On a small humanoid's right foot, this part stands at the toe and carries the front pivot of the ankle's roll axis.

Datum: pivot axis at x = z = 0; y = 0 is the limit toward the toes, +y points to the heel; mm.

- Pivot: journal of 5.9, ending at y = -0.8; its collar, 10 across, begins at y = 1.9.
- Ankle frame: front wall at y = 3.5, with two 1.5 holes at x = ±6, z = 6.5 to be matched here. It rolls 30 degrees each way and reaches down to z = -22.
- Foot plate: top at z = -33.54, at least 40 wide here, with 2.9 holes at x = ±9, y = 8.5. Screws come from below.
- Loads: 32 N down on the journal; knocks of 11 N along it.
- 500 a year, indoors.

The gap between the toe limit and the pivot's collar is 1.9 mm, so a plain 1.5 mm sheet fits and leaves 0.4 mm of end play. An L folded from 5052 aluminium is all that it takes.

A knock along the pivot bends the upright just above its fold: 11 N × 30.5 mm over a section 35 mm wide gives 335 / (35 × 1.5² / 6) = 26 MPa, far below the 193 MPa yield. The full 35 mm runs up to z = -12.5, then the sides taper to 19 mm at the top, where only the pivot's 6 mm hole and the two 1.5 mm matching holes need metal.

The foot turns toward the heel, under the ankle, so nothing sticks out at the toes. It is 16 mm deep, with two 4.2 mm holes for clinched nuts that take the screws from below. The nuts stand about 9 mm under the rolling ankle frame.

The model, in build123d:

```python
"""Right toe upright."""

import math
from build123d import *

HIP_Z = 228.54
T = 1.5
BEND = 2 * T
CLINCH_HOLE = 4.2
LONG_REACH = 27.5
SHORT_REACH = 25
THIGH_DROP, SHIN_L = 62, 76.5
PITCH_Z = HIP_Z - LONG_REACH - SHORT_REACH
KNEE_Z = PITCH_Z - THIGH_DROP
ANKLE_Z = KNEE_Z - SHIN_L
ANKLE_HEM = -12.5
ANKLE_PINHOLES = [(-6, 6.5), (6, 6.5)]
PIVOT_D = 6
SOLE_T = 2.5
FOOT_TOP = SOLE_T + T - ANKLE_Z
UPRIGHT_X = 17.5
UPRIGHT_FOOT = 16
SOLE_SCREW_X, SOLE_SCREW_IN = 9, 8.5
Y = Vector(0, 1, 0)
Z = Vector(0, 0, 1)


def sin(degrees):
    return math.sin(math.radians(degrees))


def cos(degrees):
    return math.cos(math.radians(degrees))


def at_y(y):
    return Plane.XZ.offset(-y)


def at_z(z):
    return Plane.XY.offset(z)


def pair(x, y):
    return [(-x, y), (x, y)]


def both_sides(half):
    """A whole outline from its right half."""
    return half + [(-c[0], *c[1:]) for c in reversed(half)]


def outline(corners, mode=Mode.ADD):
    """A polygon in the open sketch; a corner's third number is its radius."""
    with BuildSketch() as drawn:
        Polygon(*[c[:2] for c in corners], align=None)
        for x, y, radius in (c for c in corners if len(c) == 3):
            fillet(drawn.vertices().sort_by_distance((x, y, 0))[0], radius)
    add(drawn.sketch, mode=mode)


def holes(points, d):
    with Locations(*points):
        Circle(d / 2, mode=Mode.SUBTRACT)


def setback(angle, t=T):
    """From the sharp outer corner to where a bend of that angle begins."""
    return 2 * t * sin(angle / 2) / cos(angle / 2)


def bend(start, end, one, other, t=T):
    """The bend along the outer corner from start to end, between two walls that run off along one and other."""
    along, angle = Vector(end) - Vector(start), 180 - one.get_angle(other)
    inward = (other - one * other.dot(one)).normalized()
    edge = Vector(start) + one * setback(angle, t)
    with BuildSketch(Plane(edge, along, along.cross(inward))) as section:
        Rectangle(along.length, t, align=Align.MIN)
    revolve(section.sketch, Axis(edge + inward * 2 * t, inward.cross(one)), angle)


def upright_foot(half):
    """The bend and the flange that stand on the foot plate, behind an upright whose outer face is y = 0."""
    bend((-half, 0, FOOT_TOP), (half, 0, FOOT_TOP), Z, Y)
    with BuildSketch(at_z(FOOT_TOP)) as flange:
        outline(both_sides([(half, BEND), (half, UPRIGHT_FOOT, 2)]))
        holes(pair(SOLE_SCREW_X, SOLE_SCREW_IN), CLINCH_HOLE)
    extrude(flange.sketch, T)


half = UPRIGHT_X

with BuildPart() as part:
    with BuildSketch(at_y(0)):
        outline(both_sides([(half, FOOT_TOP + BEND), (half, ANKLE_HEM, 3), (9.5, 10, 3)]))
        holes([(0, 0)], PIVOT_D)
        holes(ANKLE_PINHOLES, T)
    extrude(amount=-T)
    upright_foot(half)

result = part.part
```
